We need 2,000 a year of an electrode plate that carries wafers on both faces in a plasma furnace at up to 600 °C. Measure from the middle of its lower edge, x along, y up.

Six 156 mm wafers a side are centred at x = ±85, ±255, ±425, y = 96, turned 2.5° clockwise, and cover each other's backs. Three pins per pocket, with pressed 9 mm bases, stand at (−81.8, −38), (−38, −81.8) and (81.8, 38) on the turned axes. Tie rods of 6 mm pass at x = 0, ±170, ±340, ±510, y = 14 and 186.

At each end, 8 mm rods at x = ±556.5 and ±577.5, y = 123, pull 310 N each. They clamp the plate between 16 mm round nuts and a block face at x = ±548 to ±586, y = 115 to 133. Parts of opposite pole fill the same x range at y = 0 to 33; keep 20 mm away. Mass matters.

Wafers on both faces close each pocket, so the graphite between them can go. Six 140 mm windows leave an 8 mm land under every wafer edge and save about 0.48 kg.

The plate is 2.3 mm thick, skimmed from a sawn slice, then drilled, reamed and routed. Every feature goes straight through, so drilling and routing need only one side.

Each tab leaves the body 33 mm high, with 25 mm radii above and below. At x = ±552 it steps down to 18 mm, the height of the block's face. The step lies within the clamped length, so the free span keeps nearly its full height. Its corners have 6 mm radii.

A 16 mm nut just fits on the narrow part: its edge reaches y = 115, level with the tab's lower edge. The body stops at x = ±520, 28 mm from the parts of opposite pole.

CAD program (build123d, mm):

```python
"""Narrow tab plate."""

from build123d import *

PLATE_T = 2.3
BODY_END, PLATE_H, CORNER_R = 520, 192, 6
TAB_END, TAB_R = 586, 25
NARROW_FROM, NARROW_H, NOTCH_R = 552, 18, 6
POCKETS, POCKET_PITCH, TILT = 6, 170, 2.5
WINDOW, WINDOW_R = 140, 20  # cut right through the plate
RECESS, RIM_SLOPE = 1, 45  # not used on this plate, since recessed is 0
TIE_ROWS = 14, 186
WAFER = 156
PIN_HOLE, PIN_OFFSET = 9, 38
NECK_D = 7.6
BAR_W, BAR_H, UPPER_TOP = 38, 33, 133
BAR_X = TAB_END - BAR_W / 2
ROD_SPAN, ROD_IN = 21, 10
ROD_X = INNER_X, OUTER_X = BAR_X - ROD_SPAN / 2, BAR_X + ROD_SPAN / 2
UPPER = UPPER_TOP - ROD_IN
TIE_HOLE = 6.3
ROD_HOLE = 8.4
POCKET_AT = [Pos((n - (POCKETS - 1) / 2) * POCKET_PITCH, PLATE_H / 2) * Rot(Z=-TILT) for n in range(POCKETS)]
TIE_AT = [((n - POCKETS / 2) * POCKET_PITCH, y) for y in TIE_ROWS for n in range(POCKETS + 1)]
SEAT = (WAFER + NECK_D) / 2
PIN_AT = [at * Pos(*pin) for at in POCKET_AT for pin in ((-SEAT, -PIN_OFFSET), (-PIN_OFFSET, -SEAT), (SEAT, PIN_OFFSET))]
TOP = [(BODY_END, PLATE_H, CORNER_R)]
UNDER_TAB = [(BODY_END, 0, CORNER_R), (BODY_END, UPPER_TOP - BAR_H, TAB_R)]
OVER_TAB = [(TAB_END, UPPER_TOP, 0), (BODY_END, UPPER_TOP, TAB_R)] + TOP
NARROW_TAB = UNDER_TAB + [(NARROW_FROM, UPPER_TOP - BAR_H, NOTCH_R), (NARROW_FROM, UPPER_TOP - NARROW_H, NOTCH_R),
                          (TAB_END, UPPER_TOP - NARROW_H, 0)] + OVER_TAB
left = NARROW_TAB
right = NARROW_TAB
rod_y = UPPER
recessed = 0

corners = right + [(-x, y, r) for x, y, r in reversed(left)]
with BuildPart() as part:
    with BuildSketch() as outline:
        Polygon(*[(x, y) for x, y, _ in corners], align=None)
        for x, y, r in corners:
            if r:
                fillet(outline.vertices().sort_by_distance((x, y, 0))[0], r)
        with Locations(*TIE_AT):
            Circle(TIE_HOLE / 2, mode=Mode.SUBTRACT)
        with Locations(*PIN_AT):
            Circle(PIN_HOLE / 2, mode=Mode.SUBTRACT)
        with Locations(*[(end * x, rod_y) for end in (-1, 1) for x in ROD_X]):
            Circle(ROD_HOLE / 2, mode=Mode.SUBTRACT)
    extrude(amount=PLATE_T / 2, both=True)
    with BuildSketch(Plane.XY.offset(recessed * PLATE_T / 2)):
        with Locations(*POCKET_AT):
            RectangleRounded(WINDOW, WINDOW, WINDOW_R)
    depth, taper = (RECESS, RIM_SLOPE) if recessed else (PLATE_T, 0)
    extrude(amount=depth, both=True, taper=taper, mode=Mode.SUBTRACT)

result = part.part
```
